- A small fixed arm for the chest of a toy dinosaur. It is there for looks, but must not droop or spin when the toy walks.
- Held by: a springy two-pronged clip on the body, made for a 2.8 mm round pin that lies across the toy. The clip fills 6.8 to 9.8 mm out from the toy's middle plane and opens away from the chest.
- Beside the clip, the chest has a flat pad. Its face lies 4.1 mm from the pin's axis, above and behind it, and slopes up toward the head at 35 degrees.
- A child presses it in and pulls it out by hand; there is no other load.
- 200,000 a year, from a mould that opens straight.

A round pin in a clip holds the arm but lets it turn, so the piece needs a key as well as a pin. A flange 1.1 mm thick sits on the inner end of the 2.8 mm pin. Its flat edge is 4.0 mm from the axis and faces the chest pad with 0.1 mm to spare, so the arm can turn by only a couple of degrees.

The flange ends at 6.6 mm from the middle plane and the upper arm begins at 10.0. The clip between them has 0.2 mm on each side, which fixes the arm sideways with no extra feature.

The limb is a short upper arm and a forearm bent forward, with a ridge down its inner and outer faces. The mould can part along that ridge, and the flange's top corner is placed in the same line as the pin's axis, so a straight pull clears everything. ABS stands being clipped in and out many times.

CAD program (CadQuery, mm):

```python
"""Forearm left."""

import math
import cadquery as cq

PLAY = 0.2  # between the arm and the clip, on each side
SLOPE = 35  # the chest pad rises toward the head
SHOULDER_D = 2.8
FORK_Z = (6.8, 9.8)  # the clip for a forearm
UPPER_ARM = [(3.6, -1, 0, 1), (2.6, -2, 0, 2), (-1.8, -2, 0, 2)]
FOREARM = [(0, -1.1, 0, 0.5), (-1.6, -2.1, 0, 2.9), (-3.8, -3.3, -1.4, 2.4), (-5.5, -4.3, -3.6, 0.4), (-5.8, -4.4, -3.7, -2.8), (-7.4, -4.3, -3.6, -2.9)]
UPPER_ARM_Z, FOREARM_Z = (10, 13.4), (10.2, 14.3)
ARM_KEY_L, ARM_FLANGE_T = 4.0, 1.1  # the flange's flat lies against the chest and keeps the arm from turning


def limb(rows, inner, outer, edge=0.25):
    sections = []
    for y, front, ridge, back in rows:
        corners = [(front, inner + edge), (ridge, inner), (back, inner + edge), (back, outer - edge), (ridge, outer), (front, outer - edge)]
        sections.append(cq.Wire.makePolygon([cq.Vector(x, y, z) for x, z in corners], close=True))
    return cq.Workplane(obj=cq.Solid.makeLoft(sections, True))


flange_w = 2 * ARM_KEY_L * math.tan(math.radians(SLOPE))  # its top corner lies on the parting
pin_end = FORK_Z[0] - PLAY

# pin that the clip on the body grips
pin = cq.Workplane("XY", origin=(0, 0, pin_end)).circle(SHOULDER_D / 2).extrude(UPPER_ARM_Z[0] + 0.5 - pin_end)

# drawn with the chest pad level, then turned as it lies in the standing toy
flange = (
    cq.Workplane("XY", origin=(0, 0, pin_end - ARM_FLANGE_T))
    .moveTo(-flange_w / 2, ARM_KEY_L)
    .lineTo(-flange_w / 2, 0)
    .threePointArc((0, -flange_w / 2), (flange_w / 2, 0))
    .lineTo(flange_w / 2, ARM_KEY_L)
    .close()
    .extrude(ARM_FLANGE_T)
    .rotate((0, 0, 0), (0, 0, 1), -SLOPE)
)

result = (
    limb(UPPER_ARM, *UPPER_ARM_Z, 0.1)
    .union(limb(FOREARM, *FOREARM_Z))
    .union(pin)
    .union(flange)
)
```
